- Fixed half of an ankle hinge, one on each side of a leg brace. It carries the pivot and both end stops.
- Datum: pivot axis, x forward, y up, seen from the right; mm.
- It lies on a plastic arm with M3 inserts at (-24.6, 17.6), (-23.6, 9.5) and (-16.2, 11). The last screw also holds a cover.
- The pivot pin is 7.96 in diameter; the arm locates its head.
- The moving half's face stands 2.5 off the arm, and a 0.5 bush flange runs between it and the plate.
- Below the pivot the moving half carries a foot cradle, whose top swings in the plate's own plane and must clear its edge. At rest that top lies 13.5 under the axis, from about x = -10.6 to 11.7, and the cradle widens downward.
- A lug on the moving half reaches down to the arm. At rest it spans 67° to 89° from +x, at radius 11 to 17.5. It must stop after turning 40° anticlockwise and 55° clockwise.
- Worst load: 720 N from the lug at a stop.
- Sweat and rain. 10,000 a year; right and left sides are mirror images.

The lug needs an edge to hit at each end of its travel, and a flat plate gives both. It is blanked and pierced from 2 mm stainless 304, which fills the gap under the bush's flange. Having no formed features, it turns over to serve the other side. The 8 mm pin hole is reamed.

The notch runs from 12° to 129°. That is the lug's 22° plus 95° of travel. Its floor keeps a hub of about 10 mm radius round the pin, and its sides reach out to 18 mm or more, past the lug's tip.

The lower horn is the slimmer one. Even with the full 720 N at 14.25 mm radius, its root, about 7 mm deep, sees 720 × 4.2 / 16.3 = about 185 MPa, below the yield of 304.

Three 3.4 mm holes take the screws. They lie 20 to 30 mm from the pivot, where the arm holds the pin's head, so the stop's moment puts about 160 N at most on each.

CAD program (CadQuery, mm):

```python
"""Joint plate. Carries the pivot pin and both end stops"""

import math
import cadquery as cq

TOES_UP, TOES_DOWN = 40, 55  # both stops lie beyond the ankle's own range, so that kneeling, squatting or a caught toe doesn't load them
PLATE_T, PLATE_HUB, PLATE_HORN = 2, 10, 18
PLATE_REST = [(-30.6, 27.8, 4.8), (-28, 5.8, 4.8), (-15.9, 1.9, 4), (-6.2, -11.6, 7), (17.6, -2.4, 1.5)]  # corners of its outline, from the upper stop round to the lower one
PLATE_SCREWS, CAP_SCREW = [(-24.6, 17.6), (-23.6, 9.5)], (-16.2, 11)
PIN_D = 8
LUG_FROM = 67
LUG_TO = 89
M3_CLEAR = 3.4


def sin(degrees):
    return math.sin(math.radians(degrees))


def cos(degrees):
    return math.cos(math.radians(degrees))


def rounded(corners):
    """A closed outline through corners (x, y, radius)."""
    points = [c[:2] for c in corners]
    sketch = cq.Sketch().polygon([*points, points[0]])
    for x, y, radius in corners:
        if radius:
            sketch = sketch.reset().vertices(cq.selectors.NearestToPointSelector((x, y, 0))).fillet(radius)
    return sketch.reset()


def plate_corners():
    """The sides of the notch are the ankle's end stops."""
    first, last = LUG_FROM - TOES_DOWN, LUG_TO + TOES_UP
    quarter = (last - first) / 4
    hub = [(PLATE_HUB / cos(quarter), angle, 7.5) for angle in (first + quarter, last - quarter)]
    notch = [(PLATE_HORN, first, 0.8), (PLATE_HUB, first, 1), *hub, (PLATE_HUB, last, 1), (PLATE_HORN + 1.5, last, 1.5)]
    return [(radius * cos(angle), radius * sin(angle), corner) for radius, angle, corner in notch] + PLATE_REST


result = (
    cq.Workplane("XY")
    .placeSketch(rounded(plate_corners()))
    .extrude(PLATE_T)
    .faces(">Z")
    .workplane(origin=(0, 0, 0))
    .hole(PIN_D)
    .pushPoints([*PLATE_SCREWS, CAP_SCREW])
    .hole(M3_CLEAR)
)
```
